This is the left upright of the yoke in a robot's neck. It carries the tilt drive, and with it one side of a 1.3 kg head.

Origin at the centre of the turntable's top; x to the left, z up. The tilt axis runs along x at z 112. The drive's housing has a 26 mm body and a 48 mm flange that must bear at x 44, facing outward. A servo carrier clamps from the other side, at x 40. Four M4 screws on a 38 mm circle, at 45 degrees, join the two.

The turntable offers M4 threads at (25, ±23). A neck cover leaves an opening of x ±45.5 and y ±32 at the foot. Up in the head, keep within 50 mm of the tilt axis.

The drive's clutch slips at 1.2 N m. The piece can be glimpsed under the chin, so no bright metal. 300 a year.

Flange and carrier fix the sheet at 4 mm, between x 40 and 44. One bend makes the rest: an upright with a foot that turns inward, since the neck cover leaves only 1.5 mm outside it. Laser-cut 5052 aluminium bends well at an inside radius of 4 mm, and black anodising keeps it out of sight.

The sheet is 60 mm wide, 2 mm clear of the cover at each side. If the head's whole 13 N acted sideways, the bend would see 13 x 110/160 mm³ = 9 MPa, so stiffness and fit decide, not strength.

The upright ends 24 mm above the axis, level with the flange's edge, with 12 mm corner radii so that it stays well inside the swinging head. A 26.2 mm hole takes the housing's body, and four 4.5 mm holes the screws. The foot reaches in to x 17, 8 mm past the middle of its two screws.

The model, in CadQuery:

```python
"""Servo cheek. Here z counts from the floor, so the turntable's top, z 0 in the brief, lies at z 880."""

import cadquery as cq

CLEAR = {2: 2.4, 3: 3.4, 4: 4.5, 5: 5.5, 6: 6.6}
NOSE_D = 26
SHOULDER_PCD = 38
TABLE_Z = 876
TABLE_T = 4
TABLE_TOP = TABLE_Z + TABLE_T
TILT_Z = 992
CHEEK_X, CHEEK_T, CHEEK_W, CHEEK_FOOT, CHEEK_SCREW, CHEEK_OVER = 44, 4, 60, 17, (25, 23), 24


def cheek():
    """A cheek of the yoke, on the left."""
    t, top = CHEEK_T, TILT_Z + CHEEK_OVER
    blank = (
        cq.Workplane("XZ")
        .polyline([
            (CHEEK_FOOT, TABLE_TOP),
            (CHEEK_X, TABLE_TOP),
            (CHEEK_X, top),
            (CHEEK_X - t, top),
            (CHEEK_X - t, TABLE_TOP + t),
            (CHEEK_FOOT, TABLE_TOP + t),
        ])
        .close()
        .extrude(CHEEK_W / 2, both=True)
    )
    # the bend, inside radius t
    blank = blank.edges("|Y and >X and <Z").fillet(2 * t)
    blank = blank.edges(cq.selectors.NearestToPointSelector((CHEEK_X - t, 0, TABLE_TOP + t))).fillet(t)
    blank = blank.edges("|X and >Z").fillet(12)
    screws = (
        cq.Workplane("XY", origin=(0, 0, TABLE_TOP + t))
        .pushPoints([(CHEEK_SCREW[0], y * CHEEK_SCREW[1]) for y in (-1, 1)])
        .circle(CLEAR[4] / 2)
        .extrude(-t)
    )
    return blank.cut(screws)


seat = cq.Workplane("YZ", origin=(CHEEK_X, 0, TILT_Z))
nose = seat.circle((NOSE_D + 0.2) / 2).extrude(-CHEEK_T)
shoulder_screws = (
    cq.Workplane("YZ", origin=(CHEEK_X, 0, TILT_Z))
    .polarArray(SHOULDER_PCD / 2, 45, 360, 4)
    .circle(CLEAR[4] / 2)
    .extrude(-CHEEK_T)
)

result = cheek().cut(nose).cut(shoulder_screws)
```
